A removable screen is wanted for one bay in the front of a seabed excavator's machinery cage.

The bay lies between two posts, 360 mm apart. Measure across from the near post's inner face and up along the posts from their foot. An arched plate at the head and a gusset at the foot, each 8 thick, already stand in the bay, with their rear faces in one plane. Each has two M8 threads, 50 and 160 across; the lower pair is 60 up, the upper pair 1,172 up. The cross beam closes the bay at about 1,242. A side panel, 8 thick, is screwed to the near post's inner face and reaches forward beside the screen. Two of its screw heads, 419 and 1,135 up, stand out to 16 across; they begin 11.5 behind the plates' rear faces.

The screen carries only its own weight and about 0.5 kN of water drag while the machine is lowered. It goes in from behind, works in sea water, and must come off with one key. Number a year: two.

With so little load, a flat sheet will do. I laser-cut it from 8 mm S355, the same thickness as the plates that it lies against, and paint it.

It is 336 wide, which leaves 12 to each post, but only 4 to the side panel. The side panel's two screw heads reach 4 over the near edge, so the sheet goes in from behind 8 nearer the far post, with 4 free on either side in case the welded posts stray a little, and is then slid back 8 to its threads. It runs from 20 to 1,222 up, and so leaves 20 at the head as well.

Four 9 mm holes match the M8 threads. The nearest hole is 38 from the side edge and 40 from the bottom. The sheet weighs 0.336 × 1.202 × 0.008 × 7,850 = 25 kg, which one fitter can hold while the first screw goes in. There are no bends and no stiffeners.

The model, in build123d:

```python
"""Front panel. x runs across from the middle of the cage, so the near post's inner face is at x = -770;
y runs up the posts from their foot, and the face at z = 0 lies against the plates."""

import math
from build123d import *

def sin(angle):
    return math.sin(math.radians(angle))


def cos(angle):
    return math.cos(math.radians(angle))


def tan(angle):
    return math.tan(math.radians(angle))


def grid(xs, ys):
    return [(x, y) for x in xs for y in ys]


CLEAR = {3: 3.4, 5: 5.5, 6: 6.6, 8: 9, 10: 11, 12: 13.5, 16: 17.5, 20: 22}
DECK_Z = 1020
DECK_Y = 850
CAGE_BAR, RACK_BAR = dict(w=80, h=80, wall=8), dict(w=50, h=50, wall=5)
BAR, RAIL = CAGE_BAR["w"], RACK_BAR["w"]
SILL_T = 20
SILL_Z, EAVE_Z = DECK_Z + SILL_T, 2260
CAGE_Y, MID_POST_Y = DECK_Y - BAR / 2, -370
FRONT_POST_X, POST_LEAN, REAR_POST_X, KNEE_Z, STRUT_LEAN = -535, 12, 730, 1290, 36
FRONT_BEAM_X = FRONT_POST_X + (EAVE_Z - SILL_Z) * tan(POST_LEAN)
CAGE_FRONT, CAGE_BACK = -320, REAR_POST_X + BAR / 2
RACK_Y, RACK_RAILS = DECK_Y - RAIL / 2, [(1335, 1780), (1640, 1680), (2080, 2060)]  # height and end of each rail
BRACE_SLOPE = 40
ROOF_FRONT_LENGTH = 740
PANEL_T = 8


def between(xs, ys, mode=Mode.ADD):
    """A rectangle from one x and y to another."""
    with Locations((sum(xs) / 2, sum(ys) / 2)):
        Rectangle(abs(xs[1] - xs[0]), abs(ys[1] - ys[0]), mode=mode)


def holes(diameter, places, origin=(0, 0)):
    """Round holes in the open sketch."""
    with Locations(*[(origin[0] + place[0], origin[1] + place[1]) for place in places]):
        Circle(diameter / 2, mode=Mode.SUBTRACT)


BRACE_RISE = RACK_RAILS[2][0] - RACK_RAILS[1][0] - RAIL
MEMBERS = {"Front post": (CAGE_BAR, (EAVE_Z - SILL_Z) / cos(POST_LEAN), (-POST_LEAN, -POST_LEAN)),
           "Rear strut": (CAGE_BAR, (KNEE_Z - SILL_Z) / cos(STRUT_LEAN), (-STRUT_LEAN, -STRUT_LEAN / 2)),
           "Rear post": (CAGE_BAR, EAVE_Z - KNEE_Z, (STRUT_LEAN / 2, 0)),
           "Eave beam": (CAGE_BAR, CAGE_BACK - CAGE_FRONT, (0, 0)),
           "Cross beam": (CAGE_BAR, 2 * CAGE_Y - BAR, (0, 0)),
           "Roof beam": ({**CAGE_BAR, "wall": 10}, CAGE_BACK - FRONT_BEAM_X - BAR / 2, (0, 0)),
           "Roof front": (CAGE_BAR, ROOF_FRONT_LENGTH, (0, 0)),
           "Low rail": (RACK_BAR, RACK_RAILS[0][1] - CAGE_BACK, (0, 0)),
           "Middle rail": (RACK_BAR, RACK_RAILS[1][1] - CAGE_BACK, (0, 0)),
           "Top rail": (RACK_BAR, RACK_RAILS[2][1] - CAGE_BACK, (0, 0)),
           "Low rack post": (RACK_BAR, RACK_RAILS[1][0] - RACK_RAILS[0][0] - RAIL, (0, 0)),
           "High rack post": (RACK_BAR, BRACE_RISE, (0, 0)),
           "Rack brace": (RACK_BAR, BRACE_RISE / sin(BRACE_SLOPE), (BRACE_SLOPE - 90, BRACE_SLOPE - 90)),
           "Cross rail": (RACK_BAR, 2 * RACK_Y - RAIL, (0, 0))}
BAY = (BAR / 2 - CAGE_Y, MID_POST_Y - BAR / 2)
GUSSET_Z = -26
BAY_H = MEMBERS["Front post"][1] + GUSSET_Z * tan(POST_LEAN)
HEADER_SCREWS, GUSSET_SCREWS = [grid((BAY[0] + 50, BAY[0] + 160), [y]) for y in (BAY_H - 70, 60)]

with BuildPart() as panel:
    with BuildSketch():
        between((BAY[0] + 12, BAY[1] - 12), (20, BAY_H - 20))
        holes(CLEAR[8], HEADER_SCREWS + GUSSET_SCREWS)
    extrude(amount=PANEL_T)

result = panel.part
```
